A rod carries the push and pull of a small air piston to two rocking levers. With the piston's top face as datum, an M3 thread runs 4.4 mm down through the piston. Above it the rod slides 4 mm through a 4.5 mm guide with an O-ring that measures about 4.05 mm inside when fitted; the guide ends 4.65 mm above the datum at the top of the stroke and 8.65 mm at the bottom. The levers' round tips, 1.94 mm high and 3.5 mm wide, are centred 11.6 mm up, one on each side. They lie 1.35 to 1.82 mm from the axis and are cut off 0.47 mm beyond their centres. The rod must end below 14.5 mm, because jaws pass over it. One tip alone may take 141 N upwards or 129 N downwards, in greased, dry indoor service. Yearly need: 3,000.

The tips rub on the rod and its seal runs on it, so it needs a hard, smooth surface: 420 stainless, turned and notched soft, hardened above the stud, then ground to 4.44 mm.

Two notches 2 mm high take the tips with 0.06 mm of play. They leave a 1.3 mm web, which the cut tips clear, though by only about 0.05 mm at the rounded roots. The worst pull on one tip gives 129 × 1.82 / 1.21 = 194 MPa of bending, plus 23 MPa of tension. Notch roots are rounded to 0.5 mm to keep the peak down.

The notches begin 10.6 mm up, nearly 2 mm beyond the guide at the bottom of the stroke. A 1.5 mm crown above them brings the length to 14.1 mm.

The rod goes through its seal stud first, so the shoulder has a 20° cone down to 3.9 mm, smaller than the fitted ring. The M3 stud is 4.2 mm long, with a relief under the shoulder so that it seats squarely.

CAD program (CadQuery, mm):

```python
"""Piston rod. The shoulder lies on z = 0."""

from math import radians, tan
import cadquery as cq

LEAD = 0.3  # lead-in of bores and shafts
SEAL_LEAD = 20  # degrees, where a seal has to pass
M3 = (3, 0.5)
BASE_H = 13.2
FLOOR_T = 2.2
PISTON_STROKE = 4
PISTON_H = 4.4
SEAT_Z = FLOOR_T + PISTON_H + PISTON_STROKE
PIVOT_Z = 7
RELIEF_W = 1
TIP_SLOT_W = 2
ROD_D, ROD_CROWN, ROD_WEB = 4.44, 1.5, 1.3
NOTCH_R, NOTCH_LIP = 0.5, 0.15  # round roots and broken lips
ROD_LEAD_H = 0.7  # cone at the shoulder: the rod enters its seal stud first
STUD_L, STUD_RELIEF_D = 4.2, 2.3
NOTCH_Z = BASE_H + PIVOT_Z + PISTON_STROKE / 2 - SEAT_Z  # above the rod's shoulder
ROD_L = NOTCH_Z + TIP_SLOT_W / 2 + ROD_CROWN

rod, stud, relief = ROD_D / 2, M3[0] / 2, STUD_RELIEF_D / 2
part = (
    cq.Workplane("XZ")
    .polyline([
        (0, -STUD_L), (stud - LEAD, -STUD_L), (stud, LEAD - STUD_L), (stud, -RELIEF_W), (relief, -RELIEF_W), (relief, 0),
        (rod - ROD_LEAD_H * tan(radians(SEAL_LEAD)), 0), (rod, ROD_LEAD_H), (rod, ROD_L - 2 * LEAD), (rod - LEAD, ROD_L), (0, ROD_L),
    ])
    .close()
    .revolve(360, (0, 0, 0), (0, 1, 0))
)

# A notch for each lever
web, lip, half = ROD_WEB / 2, rod - NOTCH_LIP, TIP_SLOT_W / 2
notch = (
    cq.Workplane("XZ", origin=(0, 0, NOTCH_Z))
    .moveTo(lip, -half)
    .lineTo(lip + LEAD, -half - LEAD)
    .lineTo(lip + LEAD, half + LEAD)
    .lineTo(lip, half)
    .lineTo(web + NOTCH_R, half)
    .tangentArcPoint((web, half - NOTCH_R), relative=False)
    .lineTo(web, NOTCH_R - half)
    .tangentArcPoint((web + NOTCH_R, -half), relative=False)
    .close()
    .extrude(ROD_D, both=True)
)

result = part.cut(notch).cut(notch.mirror("YZ"))
```
